The barrel of a double-acting hydraulic cylinder that moves a walking frame's hip sees up to 210 bar and swings on a 10 mm pin in two bushes, each 12 mm outside and 15 long. From that pin's axis, a 12 mm long piston with seals for a 28 mm bore travels between 11 and 98 mm; a support washer of 31 mm rests on a shoulder at 100, and a screwed gland, M33 x 1, seals with an O-ring in a 31 mm seat and lands its head on the mouth at 123. Two M5 hose fittings, one for each side of the piston, must face the same way; the cylinder swings in a gap 39 mm wide, and 120 barrels are made a year.

The 39 mm gap allows a 38 mm outside diameter, and inside it the wall must hold 210 bar. Over the bore it is 5 mm thick. It is thinnest under pressure at the gland's seat: 3.5 mm, and 2.8 where a port's flat overlaps it, which gives a mean hoop stress of 21 x 15.5 / 2.8 = 116 MPa. That suits 7075-T6, turned from drawn bar. The bore is honed and hard-anodised for the seals.

The pin's hole goes straight through the solid tail, so there is no separate eye to join. The bore's floor lies at 9 mm, 3 mm beyond that hole and 2 short of the piston.

Both ports open on one side, in small spot-faced flats for their sealing rings. Near the mouth the bore widens to 29 mm, so the piston's seal passes the port's edge unsqueezed when it is fitted. A 20° lead-in lets the gland's O-ring slide into its seat uncut.

The model, in build123d:

```python
"""Hip barrel."""

import math
from collections import namedtuple
from functools import cache
from build123d import *

PLAY, LEAD = 0.1, 0.5  # end play of pivots; lead-in chamfer
Ram = namedtuple("Ram", "d bore rod seat end rod_l")  # diameters of barrel, bore, rod and the gland's seat; where the bore ends; the rod between its studs
RAMS = {"hip": Ram(38, 28, 12, 31, 100, 109), "knee": Ram(30, 20, 10, 22, 102, 111)}
BARREL_TAIL = -12
BORE_FLOOR = 9
MOUTH_L = 23
MOUTH_THREAD = 7.5
CAP_PORT = 10
RELIEF, SPOT_FACES = 5, {5: (10, 0.7), 8: (13, 1.5)}  # the bore is relieved at the rod port, so that the piston seal passes it; flats for the M5 and M8 fittings
SEAL_LEAD = 20
PIN_BUSH = (10, 12, 15)
X = Vector(1, 0, 0)
Y = Vector(0, 1, 0)
UP = (Align.CENTER, Align.CENTER, Align.MIN)
COARSE = {3: 0.5, 4: 0.7, 5: 0.8, 6: 1, 8: 1.25}
REAMER_SHORT = 0.5  # of a blind hole's depth
Bore = namedtuple("Bore", "at along d depth kind pitch thread sink blind")


def lathe_section(*points):
    """The half section (diameter, z) of a turned piece."""
    return Face(Wire.make_polygon([(d / 2, 0, z) for d, z in points]))


def reamed(at, along, d, depth, blind=False, lead=LEAD):
    return Bore(Vector(at), Vector(along), d, depth, "ream", 0, 0, d + 2 * lead if lead else 0, blind)


def tapped(at, along, d, thread, pitch=None, depth=None, through=False):
    pitch = pitch or COARSE[d]
    return Bore(Vector(at), Vector(along), d, thread if through else depth or thread + 3 * pitch, "tap", pitch, thread, 0, not through)


def pilot(hole):
    """The drill that makes a hole, or that goes before its tap or reamer."""
    return round({"drill": hole.d, "tap": hole.d - hole.pitch + 0.01, "ream": hole.d - 0.2}[hole.kind], 1)


def cut_holes(holes):
    """Drills, taps and reams the piece that is being built; blind holes end in the drill's point."""
    for hole in holes:
        mouth = [(hole.sink, 0), (hole.d, (hole.sink - hole.d) / 2)] if hole.sink else [(hole.d, 0)]
        full = hole.depth if not hole.blind or hole.kind == "drill" else hole.thread or hole.depth - REAMER_SHORT
        foot = [(pilot(hole), full), (pilot(hole), hole.depth)] if full < hole.depth else []
        tip = hole.depth + hole.blind * pilot(hole) / 2 / math.tan(math.radians(59))
        plane = Plane(hole.at, z_dir=hole.along)
        revolve(plane.location * lathe_section((0, 0), *mouth, (hole.d, full), *foot, (0, tip)), Axis(hole.at, hole.along), mode=Mode.SUBTRACT)


HIP_RAM, KNEE_RAM = RAMS.values()


def barrel_inside(ram):
    """From the outside over the mouth to the bore's floor. The gland screws into the mouth and seals behind its thread."""
    mouth, thread_end = ram.end + MOUTH_L, ram.end + MOUTH_L - MOUTH_THREAD
    seat_end, lead = thread_end - 2, 0.5 / math.tan(math.radians(SEAL_LEAD))
    return [(ram.d, mouth - 0.5), (ram.d - 1, mouth), (ram.seat + 2, mouth), (ram.seat + 2, thread_end), (ram.seat + 1, thread_end), (ram.seat + 1, seat_end + lead), (ram.seat, seat_end), (ram.seat, ram.end),
            (ram.bore + 1, ram.end), (ram.bore + 1, ram.end - RELIEF), (ram.bore, ram.end - RELIEF - 1), (ram.bore, BORE_FLOOR), (0, BORE_FLOOR)]


def port_face(ram, d):
    return ram.d / 2 - SPOT_FACES[d][1]


def port(ram, z, way, d, depth):
    return tapped(Vector(0, 0, z) + way * port_face(ram, d), -way, d, {5: 6.2, 8: 7.5}[d], pitch=min(COARSE[d], 1), depth=depth)


def spot_faces(ports):
    for hole in ports:
        with Locations(Plane(hole.at, z_dir=-hole.along)):
            Cylinder(SPOT_FACES[hole.d][0] / 2, 5, align=UP, mode=Mode.SUBTRACT)


HIP_PORTS = [port(HIP_RAM, z, Y, 5, 7.5) for z in (CAP_PORT, HIP_RAM.end - RELIEF / 2 - PLAY)]
HIP_BARREL_HOLES = [reamed((HIP_RAM.d / 2, 0, 0), -X, PIN_BUSH[1], HIP_RAM.d, lead=0), *HIP_PORTS]


@cache
def make_hip_barrel():
    with BuildPart() as barrel:
        revolve(lathe_section((0, BARREL_TAIL), (HIP_RAM.d - 8, BARREL_TAIL), (HIP_RAM.d, BARREL_TAIL + 4), *barrel_inside(HIP_RAM)), Axis.Z)
        spot_faces(HIP_PORTS)
        cut_holes(HIP_BARREL_HOLES)
    return barrel.part


result = make_hip_barrel()
```
